We need a shaft that carries a servo's motion out to a tilting camera bracket, 100 a year.

Measure along the axis from the face of the servo's output collar.
- Spline: 0 to 4 mm, 25 teeth, 5.9 mm over the tips and 5.3 at the roots, with an M3 thread in its end. The shaft is to be fixed here, clear of the collar.
- Ball bearing 12 x 18 x 4: 19 to 23 mm. Its inner ring is 14 mm outside. It must not be loaded endways by the shaft.
- Clamp hub with a 12 mm bore: 23 to 31.5 mm.
- Bracket, 3 mm thick with a 12.2 mm hole: from 31.5 mm. The shaft centres it and mustn't stand out.

Stall torque is 2 N m. The camera side weighs 0.64 kg, centred 45 mm beyond the hub. Expect splashes.

Everything here is round except the teeth, so I turn it from 6061 bar and broach the socket. The shaft is 33.5 mm long and starts 0.5 mm off the servo's collar.

The socket is 3.5 mm deep, and its floor stops on the spline's end. An M3 screw through the 2 mm floor holds it there; the 6 mm bore lets the screw's head and key in from the far end. The last 1 mm of the socket is undercut to 6.6 mm, so the broach runs out and drops its chips.

That leaves 2.5 mm of teeth. At stall they carry 2 / 0.0028 = 714 N over about 19 mm², or 38 MPa. The 9.5 mm waist round the undercut sees 15 MPa in torsion.

The seat is 11.97 mm, so it slides in the bearing. A 13.6 mm collar stays 0.3 mm short of the inner ring. The end stands 2.5 mm into the bracket.

The model, in build123d:

```python
"""Tilt shaft. Its socket end is z = 0, 0.5 mm beyond the face of the servo's collar.
SERVO_UP and the frame's height and bearing_z count from the underside of the servo's ears, 15 mm below that face."""

import math
from build123d import *

DOWN = (Align.CENTER, Align.CENTER, Align.MAX)
M3_CLEAR = 3.4
LEAD_IN = 0.5
SERVO_UP = 10
COLLAR_H, SPLINE_H, SPLINE_D, SPLINE_ROOT, SPLINE_TEETH = 5, 4, 5.9, 5.3, 25  # 25-tooth servo spline
TILT = dict(width=40, tail=27, height=33, lug_y=15.5, lug_h=6, ring=31, circle=19.6, hole=M3_CLEAR, clock=22.5, waist=9.5, bearing=(18, 4, 14), bearing_ring=23, lip=16.6)
BEARING_PLATE_T = 5
SEAT_DEPTH = 4
SHAFT_START = SERVO_UP + COLLAR_H + 0.5
SOCKET_WEB, SHAFT_BORE = 2, 6
UNDERCUT_D = 6.6  # behind the sockets' teeth: the broach runs out into it, and its chips fall free
SHAFT_D, SHAFT_COLLAR_D, SHAFT_FLOAT, SHAFT_PILOT = 11.97, 13.6, 0.3, 2.5
TILT.update(bearing_z=TILT["height"] + BEARING_PLATE_T - SEAT_DEPTH, collar_play=SHAFT_FLOAT, socket=SPLINE_H - 0.5, undercut=1)
HUB_T = 7
HUB_BOSS_H = 1.5


def turned(points):
    """A solid about z from (radius, height) corners."""
    with BuildPart() as part:
        with BuildSketch(Plane.XZ):
            Polygon(*points, align=None)
        revolve(axis=Axis.Z)
    return part.part


def spline_outline(play=0.0):
    """Corners of the servo spline."""
    radii = (SPLINE_D / 2 + play, SPLINE_ROOT / 2 + play)
    return [(radii[k % 2] * math.cos(k * math.pi / SPLINE_TEETH), radii[k % 2] * math.sin(k * math.pi / SPLINE_TEETH)) for k in range(2 * SPLINE_TEETH)]


def shaft_profile(frame):
    """Outside of a spline shaft as (radius, height) from its socket end: waist, collar, and the seat of bearing and hub."""
    seat = frame["bearing_z"] - frame["collar_play"] - SHAFT_START
    end = frame["height"] + BEARING_PLATE_T + HUB_BOSS_H + HUB_T + SHAFT_PILOT - SHAFT_START
    waist, collar = frame["waist"] / 2, SHAFT_COLLAR_D / 2
    return [(waist - 0.3, 0), (waist, 0.3), (waist, seat - 1), (collar, seat - 1), (collar, seat), (SHAFT_D / 2, seat),
            (SHAFT_D / 2, end - LEAD_IN), (SHAFT_D / 2 - LEAD_IN, end)]


frame = TILT

outside, floor = shaft_profile(frame), frame["socket"] + SOCKET_WEB
with BuildPart() as shaft:
    add(turned(outside + [(SHAFT_BORE / 2, outside[-1][1]), (SHAFT_BORE / 2, floor), (M3_CLEAR / 2, floor), (M3_CLEAR / 2, 0)]))
    with BuildSketch():
        Polygon(*spline_outline(0.02), align=None)
    extrude(amount=frame["socket"], mode=Mode.SUBTRACT)
    with Locations((0, 0, frame["socket"])):
        Cylinder(UNDERCUT_D / 2, frame["undercut"], align=DOWN, mode=Mode.SUBTRACT)

result = shaft.part
```
